Twelve M10 class 12.9 screws hold a robot's cast aluminium lower arm to its shoulder reducer, each tightened to about 50 kN. Their Ø16 heads must not sink into the aluminium. The screws stand on a Ø96 circle, the first at 15° and the rest every 30°, in Ø11 holes. They start from the flat floor of a round recess, Ø120 and 17 mm deep. A cover closes the recess, and its skirt, Ø113 inside, reaches to 3.5 mm above the floor. What goes under the heads is needed 300 times a year and must stay free of rust in damp air.

A head bears on only Ø15.3 of its Ø16, so under a bare head the pressure is 50,000 / 90 mm² = 560 MPa, far more than cast aluminium bears. I put a steel plate between. At 3 mm thick it spreads each head's load to about Ø21.3, which brings the aluminium down to some 190 MPa. It also stays 0.5 mm clear of the cover's skirt.

One ring replaces twelve loose washers and cannot be left incomplete. Its outside is Ø118, so it drops into the recess with 1 mm to spare all round. The middle is open at Ø76, which leaves 2 mm of plate inside the edge of each head. The twelve holes are Ø11, as in the arm.

The ring is flat, so it is laser cut from S355 sheet without tooling, then tumbled to break its edges and zinc plated against rust. S235 would be too soft here: it bears some 490 MPa, and at 560 MPa the heads would sink into it and the screws would lose tension. S355 bears some 700 MPa.

CAD program (FreeCAD, mm):

```python
"""Shoulder washer."""

import math
import FreeCAD as App
import Part
from FreeCAD import Vector

CLEARANCE = {3: 3.4, 4: 4.5, 5: 5.5, 6: 6.6, 8: 9, 10: 11}
WASHER_PLATE = 3  # S355 steel; the heads would sink into S235


def circle_of(pcd, count, start=0.0, at=(0, 0)):
    turns = [math.radians(start + 360 * k / count) for k in range(count)]
    return [(at[0] + pcd / 2 * math.cos(t), at[1] + pcd / 2 * math.sin(t)) for t in turns]


REDUCER_2_THREADS = circle_of(96, 12, 15)
SHOULDER_RECESS = 120

holes = [(CLEARANCE[10], REDUCER_2_THREADS), (76, [(0, 0)])]

sheet = Part.makeCylinder((SHOULDER_RECESS - 2) / 2, WASHER_PLATE)
for d, spots in holes:
    for x, y in spots:
        sheet = sheet.cut(Part.makeCylinder(d / 2, WASHER_PLATE + 2, Vector(x, y, -1)))

result = sheet
Part.show(result)
```
